The lift-off cover of a pool robot encloses the filter, carries the water outlet, and is also what the robot is hoisted by. Build rate: 200 a year, without large moulds.

From the deck's face and the pump's axis:
- It stands over a rim with a ledge at 21 mm. The rim's ribs reach a radius of 195.3 mm there and lean in 0.136 mm per mm. Four pegs, 14 mm wide and 8 mm high, at a radius of 193 mm and 64 degrees from the line of travel, must let it down only when it is turned right.
- A foam ring on the rim, radii 166 to 172 mm, wants a flat face at 120.7 mm. Another, radii 36 to 43 mm, is glued under the cover and lands on the pump's duct; it wants one at 192.7 mm.
- The outlet: a 76 mm tube on a 3 mm plate, 64 mm in radius with an arm 54 mm wide that runs back to 120 mm, held by two M4 screws at 57 mm to either side.
- Catch tongues, 34 mm wide, enter at 138 and 318 degrees, 30.7 to 35 mm up, in to a radius of 191.5 mm.
- Hoisting pulls 350 N at the outlet's plate.
- Room: radius 235 mm, height 230 mm, but only 204 mm in radius at the catches, whose tongues draw back no further when open, and 207 mm at the cable post, which stands at 51 degrees. Air must escape as it sinks.

A cover of this size without a large mould means vacuum forming. It is 6 mm ASA sheet drawn over a raised tool to a wall of about 3.3 mm, then trimmed and routed.

Two tiers give the two sealing faces. The lower skirt, 199 mm in radius at its foot, ends in a shoulder whose underside meets the rim's foam. A recess in the upper tier gives a flat floor for the outlet's plate above and the duct's foam below. The foot ends 0.7 mm above the ledge, so the foam stays squeezed and pushes the cover up against the catches' tongues, which set the height.

The pegs reach a radius of 200 mm, beyond the skirt's inside. Only the two hollow side wings have room for them, and so they clock the dome.

Each catch pulls 195 N on the strip under its slot: half of the hoisting pull and of the foam's 40 N. That strip is 8.5 mm high and 3.3 mm thick over about 45 mm: 195 x 45 / 8 / 40 = 27 MPa, where ASA yields near 45. One pass of a 40 mm disc cutter makes the slot, and drilled 6.5 mm ends keep cracks from starting. Four 4 mm holes bleed air from crown and shoulder.

The model, in CadQuery:

```python
"""Dome. Z counts from the floor, so the deck's face is at 137. X points forward, and angles count from it toward the left."""

import math
import cadquery as cq

CLEAR = {3: 3.4, 4: 4.5, 5: 5.5, 6: 6.6}
RIM_Z = 158
FOAM_T, FOAM_SQUEEZE = 8, 2.6  # soft EPDM sponge, which a hand presses home with about 40 N
DOME_WALL = 3.3  # formed from 6 mm sheet
DOME_GAP = 0.7  # the dome floats on its seals, against the catches
SKIRT_R, SHOULDER_R, SHOULDER_Z, TIER_R = 199, 185, 261, 145
SKIRT_LEAN = (SKIRT_R - SHOULDER_R) / (SHOULDER_Z - RIM_Z)
TUB_Z = SHOULDER_Z - DOME_WALL - FOAM_T + FOAM_SQUEEZE
CROWN = [(138, 308), (116, 358), (62, 340)]
RECESS_Z = 333
RECESS_R = 64
CHANNEL_W = 54
WING_R, WING_Z, WING_X, WING_ROOT_X, WING_BLEND = 226, 168, 76, 95, 12
LATCH_Z, LATCH_H = 167.5, 6  # the catches' tongues pass through two slots in the skirt
LATCH_CUTTER_D, LATCH_CUTTER_R, LATCH_TRAVEL, LATCH_END_D, LATCH_ENDS = 40, 207.5, 7, 6.5, 39  # each is one pass of a disc cutter, with drilled ends against cracks
BLEED_D, BLEED_RS = 4, (103, 175)  # let the air out of crown and skirt as the robot sinks
OUTLET_D = 76
OUTLET_TOP = 367
OUTLET_SCREW_R = 57
CATCH_ANGLES = (138, 318)


def outline(points):
    """A face through (x, y) corners; a third number rounds that corner."""
    face = cq.Face.makeFromWires(cq.Wire.makePolygon([cq.Vector(p[0], p[1], 0) for p in points], close=True))
    for x, y, *radius in points:
        if radius:
            corner = min(face.Vertices(), key=lambda v: (v.Center() - cq.Vector(x, y, 0)).Length)
            face = face.fillet2D(radius[0], [corner])
    return face


def inset_section(points, inset):
    """Half of a section that is symmetric about Z, moved in by inset."""
    whole = outline([*points, *[(-p[0], *p[1:]) for p in reversed(points)]])
    if inset:
        whole = cq.Face.makeFromWires(whole.outerWire().offset2D(-inset, "intersection")[0])
    size = 2 * SKIRT_R
    half = whole.intersect(outline([(0, 0), (size, 0), (size, size), (0, size)])).Faces()[0]
    return half.rotate(cq.Vector(0, 0, 0), cq.Vector(1, 0, 0), 90)


def turned(section):
    """A section in XZ, revolved about Z."""
    return cq.Workplane("XZ").newObject([section]).revolve(360, (0, 0, 0), (0, 1, 0))


def keyhole(radius, width, length):
    return (
        cq.Sketch()
        .circle(radius)
        .push([(-length / 2, 0)])
        .rect(length, width)
        .reset()
        .clean()
        .vertices(cq.selectors.BoxSelector((-radius, -width, -1), (0, width, 1)))
        .fillet(12 + RECESS_R - radius)
        .reset()
    )


def meeting_edges(body, one, other):
    """The edges of a body along which the skins of two shapes meet."""
    skins = [cq.Compound.makeCompound(shape.faces().vals()) for shape in (one, other)]

    def on_both(edge):
        middle = cq.Vertex.makeVertex(*edge.positionAt(0.5).toTuple())
        return all(skin.distance(middle) < 0.01 for skin in skins)

    return body.edges().filter(on_both)


def dome_form(inset):
    """The dome as a solid that runs on below its trimmed edge: inset 0 is its outside, DOME_WALL its inside."""
    foot = RIM_Z - 20

    radius, width, length = RECESS_R + 3 + inset, CHANNEL_W + 6 + 2 * inset, 2 * RECESS_R + 40
    spread = 40 * math.tan(math.radians(4))
    recess = (
        cq.Workplane("XY", origin=(0, 0, RECESS_Z - inset))
        .placeSketch(
            keyhole(radius, width, length),
            keyhole(radius + spread, width + 2 * spread, length + spread).moved(cq.Location(cq.Vector(0, 0, 40))),
        )
        .loft()
        .faces("<Z")
        .edges()
        .fillet(2.5 + inset)
    )

    flare = (WING_ROOT_X - WING_X) / 38
    half = [(WING_ROOT_X + 3 + 30 * flare - inset * math.hypot(1, flare), 145), (WING_ROOT_X + 3 - 65 * flare - inset * math.hypot(1, flare), 240)]
    wing = (
        turned(inset_section([(WING_R + 1.5, foot), (WING_R, WING_Z, 12), (SHOULDER_R - 3.5, SHOULDER_Z - 2)], inset))
        .intersect(
            cq.Workplane("XY", origin=(0, 0, foot - 1))
            .polyline([*half, *[(-x, y) for x, y in reversed(half)]])
            .close()
            .extrude(SHOULDER_Z - foot - 3 - inset, taper=6)
        )
        .edges()
        .filter(lambda e: e.Center().y > 165 and abs(e.Center().x) > 50 and foot + 5 < e.Center().z < SHOULDER_Z - 10)
        .fillet(7 - inset)
    )
    wings = wing.union(wing.rotate((0, 0, 0), (0, 0, 1), 180))

    flank, crest, dish = CROWN
    crown = turned(inset_section([(SKIRT_R + 20 * SKIRT_LEAN, foot), (SHOULDER_R, SHOULDER_Z, 9), (TIER_R, SHOULDER_Z, 6), (*flank, 130), (*crest, 20), (dish[0] - 20, dish[1] - 5)], inset))
    lip = meeting_edges(crown.cut(recess), crown, recess)
    crown = lip.fillet(5 - inset)
    roots = meeting_edges(crown.union(wings), crown, wings)
    return roots.filter(lambda e: e.positionAt(0.5).z > RIM_Z).fillet(WING_BLEND + inset)


OUTLET_SCREWS_AT = [(0, side * OUTLET_SCREW_R) for side in (1, -1)]
BLEEDS_AT = [(0, side * r) for r in BLEED_RS for side in (1, -1)]

below_rim = cq.Workplane("XY").circle(2 * SKIRT_R).extrude(RIM_Z + DOME_GAP)
outlet = (
    cq.Workplane("XY", origin=(0, 0, RECESS_Z - 10))
    .circle((OUTLET_D + 1) / 2)
    .pushPoints(OUTLET_SCREWS_AT)
    .circle(CLEAR[4] / 2)
    .extrude(20)
)
bleeds = cq.Workplane("XY", origin=(0, 0, TUB_Z)).pushPoints(BLEEDS_AT).circle(BLEED_D / 2).extrude(OUTLET_TOP - TUB_Z)
latch_slots = (
    cq.Workplane("XY", origin=(0, 0, LATCH_Z))
    .polarArray(LATCH_CUTTER_R, CATCH_ANGLES[0], 360, 2)
    .slot2D(LATCH_TRAVEL + LATCH_CUTTER_D, LATCH_CUTTER_D, 90)
    .extrude(LATCH_H)
)
latch_ends = (
    cq.Workplane("YZ", origin=(SKIRT_R, 0, LATCH_Z + LATCH_H / 2))
    .pushPoints([(way * LATCH_ENDS / 2, 0) for way in (1, -1)])
    .circle(LATCH_END_D / 2)
    .extrude(-3 * DOME_WALL)
)

part = dome_form(0).cut(below_rim).cut(dome_form(DOME_WALL)).cut(outlet).cut(bleeds).cut(latch_slots)
for angle in CATCH_ANGLES:
    part = part.cut(latch_ends.rotate((0, 0, 0), (0, 0, 1), angle))

result = part
```
